The front shell of a cleaning robot has a pocket kept free for sensors that may be added later. Until then it needs a closing panel, in the fleet's yellow, that can be taken off without harm.

Datum: robot's middle, x right, z up from the floor, y aft. The pocket's floor is 3 mm thick with its front at y −318. At its floor the pocket is 248.6 mm wide above z 841; below that its sides slope in to 124 mm at z 736, with corners rounded by about 51 and 43 mm. Toward the front the pocket widens, as its walls lean outward by 8.5 degrees. A camera panel starts at z 869.

The shell's face round the pocket bows with a radius of 750 mm. On the centre line it is at y −335 at z 742 and −339.5 at z 870; follow it. Thread-forming screws, 2.9 × 9.5, come through the floor from behind at x ±100, z 850 and x ±50, z 772.

Expect knocks from trolleys. 1,500 a year.

The panel has to match a bowed shell, show no screws and survive trolleys. It is an injection moulding in PC-ABS, coloured through so that scratches don't show white.

It is a shallow hollow box, 2.5 mm thick, whose rim stands on the pocket's floor. Its face follows the shell's bow. The sides keep a gap of 1.3 mm at the floor, which hides small differences between two mouldings, and have 1 degree of draft so the part leaves its mould along y. The upper edge ends 0.1 mm below z 869.

Four cored bosses of about 6 mm run from the pocket's floor to the back of the face. Of each 9.5 mm screw, 6.5 mm reaches into its boss. The screws can be driven again when sensors are fitted, where snap hooks would tend to break. The bosses' cores run on past the screws to the back of the face: 11 mm deep in the upper bosses and 13 mm in the lower ones. Cores of 9 mm would be enough for the screws, but would leave solid ends behind the face, 2 mm long in the upper bosses and 4 mm in the lower ones, which would draw sink marks into the face over the screws.

The inner corners are rounded by 1.5 mm against cracks. A finger recess 9 mm deep is let into the lower edge.

The part in build123d (millimetres):

```python
"""Lower panel."""

import functools
import math
from build123d import *

def polar(radius, angle):
    return radius * math.cos(math.radians(angle)), radius * math.sin(math.radians(angle))


def mirrored(half):
    """A symmetric outline from its right half."""
    return [*half, *[(-p[0], *p[1:]) for p in reversed(half) if p[0]]]


UP = (0, 0, 1)
DOWN = (0, 0, -1)
RIGHT = (1, 0, 0)
FORE = (0, -1, 0)
AFT = (0, 1, 0)
STANDING = (Align.CENTER, Align.CENTER, Align.MIN)
PILOT = {2.2: 1.7, 2.9: 2.3, 4.2: 3.3}  # cored holes for thread-forming screws
WALL = 3
TRIM_WALL = 2.5
PLAN_DRAFT = 1
COVE = WALL / 2  # radius of the corners between walls
BODY_SEAM = 20
FRONT_CURVES = (750, 130)
PANEL_SPLIT, POCKET_Y = 869, -318
PANEL_ROWS = [(725, 250, -333.5, *FRONT_CURVES), (PANEL_SPLIT, 250, -339, *FRONT_CURVES), (990, 250, -338, *FRONT_CURVES)]
PANEL_HALF = [(61, 737, 42), (123, 841, 50)]
FINGER_RECESS, FINGER_DEPTH = (58, 47, 738, 755), 9  # half widths below and above, and their heights
PANEL_SCREWS = [(-100, 850), (100, 850), (-50, 772), (50, 772), (-110, 884), (110, 884), (-40, 878), (40, 878)]


def level(z):
    """Sketch in x and y; it extrudes upward."""
    return Plane.XY.offset(z)


def across(y):
    """Sketch in x and z; it extrudes forward."""
    return Plane((0, y, 0), RIGHT, FORE)


def at(point, way=UP, x_way=None):
    """A place whose z axis points along way."""
    return Plane(point, x_way or (Vector(UP).cross(Vector(way)) if abs(Vector(way).normalized().Z) < 0.999 else RIGHT), way).location


def outline(corners, inset=0):
    """A face inside corners (u, v) or (u, v, radius), its edges moved in by inset."""
    points = [Vector(*c[:2]) for c in corners]
    hand = math.copysign(1, sum(a.cross(b).Z for a, b in zip(points, points[1:] + points[:1])))
    turns = []
    for k, corner in enumerate(corners):
        a, b = (points[k] - points[k - 1]).normalized(), (points[(k + 1) % len(points)] - points[k]).normalized()
        tip = points[k] + Vector(UP).cross(a + b) * (hand * inset / (1 + a.dot(b)))
        bend = math.atan2(a.cross(b).Z, a.dot(b))
        radius = max(corner[2] - inset * math.copysign(1, bend * hand), 0.3) if len(corner) > 2 and corner[2] else 0
        reach = radius * math.tan(abs(bend) / 2)
        turns.append((tip - a * reach, tip + (b - a).normalized() * (radius / math.cos(bend / 2) - radius) if radius else None, tip + b * reach))
    edges = []
    for (start, middle, end), following in zip(turns, turns[1:] + turns[:1]):
        if middle is not None:
            edges.append(Edge.make_three_point_arc(start, middle, end))
        if (following[0] - end).length > 1e-6:
            edges.append(Edge.make_line(end, following[0]))
    return Face(Wire(edges))


def drafted(plane, corners, depth, draft=1.0, mode=Mode.ADD, inset=0):
    """Extrudes an outline that narrows by the draft angle."""
    far = inset + abs(depth) * math.tan(math.radians(draft))
    return loft([plane * outline(corners, inset), plane.offset(depth) * outline(corners, far)], ruled=True, mode=mode)


def pegs(places, d, start, end, draft=0, mode=Mode.ADD):
    """A cylinder along each place's z; with draft it narrows from start toward end."""
    small = d / 2 - abs(end - start) * math.tan(math.radians(draft))
    with Locations(*[place * at((0, 0, start), UP if end > start else DOWN) for place in places]):
        if draft:
            Cone(d / 2, small, abs(end - start), align=STANDING, mode=mode)
        else:
            Cylinder(d / 2, abs(end - start), align=STANDING, mode=mode)


def holes(places, d, start=1, end=-14, draft=0):
    pegs(places, d, start, end, draft, Mode.SUBTRACT)


def creases(body, hollow=False):
    """The edges at which two faces of a body meet in a ridge, or in a hollow."""
    found, first = ShapeList(), {}
    for face in body.faces():
        for edge in face.edges():
            other, run = first.setdefault(edge, (face, edge))
            turn = other.normal_at(run @ 0.5).cross(face.normal_at(run @ 0.5)).dot(run % 0.5)
            if (-turn if hollow else turn) > math.sin(math.radians(10)):
                found.append(edge)
    return found


def coved(body, where, hollow=False, radius=COVE):
    """A cover's room with its ridges rounded, or its skin with its hollows rounded, where their middles pass the test."""
    return body.solid().fillet(radius, [edge for edge in creases(body, hollow) if where(edge @ 0.5)])


def screw_bosses(places, screw, seat, inside):
    """Cored bosses that start seat beyond each screw's head and run on into the wall round the room inside."""
    with BuildPart(mode=Mode.PRIVATE) as bosses:
        pegs(places, 2.1 * screw, -seat, -seat - 60, -0.6)
        add(inside, mode=Mode.INTERSECT)
    add(bosses.part)
    holes(places, PILOT[screw], 0.1 - seat, -seat - 3.1 * screw, 0.6)


def facing(points, y, way):
    return [at((x, y, z), way) for x, z in points]


def plan(z, half, tip, bow, corner, seam, past):
    """One end of a cover from above: a bow, two round corners, and drafted sides that run past the seam."""
    way, depth = math.copysign(1, tip - seam), abs(tip - seam)
    normal, centre = Vector(*polar(1, PLAN_DRAFT)), Vector(0, depth - bow)
    along = Vector(UP).cross(normal)
    foot = Vector(half, 0) - normal * corner - centre
    hub = centre + foot + along * (math.sqrt((bow - corner) ** 2 - foot.dot(normal) ** 2) - foot.dot(along))
    outward = (hub - centre).normalized()
    right = [Vector(half, 0) - along * past, hub + normal * corner, hub + (normal + outward).normalized() * corner, hub + outward * corner]
    a, b, c, d, e, f, g, h = [(s * p.X, seam + way * p.Y, z) for s in (1, -1) for p in right[::s]]
    return Wire([Edge.make_line(a, b), Edge.make_three_point_arc(b, c, d), Edge.make_three_point_arc(d, (0, tip, z), e), Edge.make_three_point_arc(e, f, g), Edge.make_line(g, h), Edge.make_line(h, a)])


def end_skin(rows, creases, seam, inset=0, past=0):
    """A solid through rows, smooth between its creases. With inset it is the room inside, and runs out at the top and bottom."""
    way, wires = math.copysign(1, rows[0][2] - seam), []
    steps = [Vector(way * (b[2] - a[2]), b[0] - a[0]).normalized() for a, b in zip(rows, rows[1:])]
    for k, (z, half, tip, bow, corner) in enumerate(rows):
        low, high = max(k - 1, 0), min(k, len(steps) - 1)
        shift = Vector(UP).cross(steps[low] + steps[high]) * (inset / (1 + steps[low].dot(steps[high])))
        if low == high:
            shift += steps[low] * (((1 if k else -1) * abs(inset) / 3 - shift.Y) / steps[low].Y)
        lean = min(((rows[i + 1][1] - rows[i][1]) / (rows[i + 1][0] - rows[i][0]) for i in (low, high)), key=abs)
        wires.append(plan(z + shift.Y, half + lean * shift.Y - inset * math.hypot(1, lean), tip + way * shift.X, bow - inset, corner - inset, seam, past))
    stops = [0, *[k for k, row in enumerate(rows) if row[0] in creases], len(rows) - 1]
    bands = [Shell.make_loft(wires[first:last + 1], ruled=last - first == 1) for first, last in zip(stops, stops[1:])]
    return Solid(Shell([Face(wires[0]), Face(wires[-1]), *[face for band in bands for face in band.faces()]]))


@functools.cache
def panel_skin(inset=0):
    return end_skin(PANEL_ROWS, (PANEL_SPLIT,), BODY_SEAM, inset)


def finger_recess(inset=0):
    low_half, high_half, low, high = FINGER_RECESS
    face = PANEL_ROWS[0][2]
    with BuildPart(mode=Mode.PRIVATE) as recess:
        loft([level(z) * outline(mirrored([(half + 14, face - 12), (half, face + depth)]), -inset) for z, half, depth in ((low - inset, low_half - 4, 1), (high + inset, high_half - 4, FINGER_DEPTH + inset / 2))], ruled=True)
        split(bisect_by=Plane(Location((0, face - 6, high + inset), (-2, 0, 0))), keep=Keep.BOTTOM)
    return recess.part


def panel_solid(corners, inset):
    with BuildPart(mode=Mode.PRIVATE) as solid:
        drafted(across(POCKET_Y + inset), corners, 30, inset=inset)
        add(panel_skin(inset), mode=Mode.INTERSECT)
    return solid.part


def lower_panel_skin(inset=0):
    return panel_solid(mirrored([*PANEL_HALF, (PANEL_HALF[-1][0], PANEL_SPLIT - 0.1)]), inset) - finger_recess(inset)


with BuildPart() as panel:
    add(coved(lower_panel_skin(), lambda p: p.Y < POCKET_Y, hollow=True))
    add(coved(lower_panel_skin(TRIM_WALL), lambda p: p.Y < POCKET_Y), mode=Mode.SUBTRACT)
    screw_bosses(facing(PANEL_SCREWS[:4], POCKET_Y + WALL, AFT), 2.9, WALL, panel_skin(1))
    for points, depth in ((PANEL_SCREWS[:2], 11), (PANEL_SCREWS[2:4], 13)):  # the cores run on to the back of the face, against sink marks
        holes(facing(points, POCKET_Y, FORE), PILOT[2.9] - 0.2, 8, depth, 0.6)

result = panel.part
```
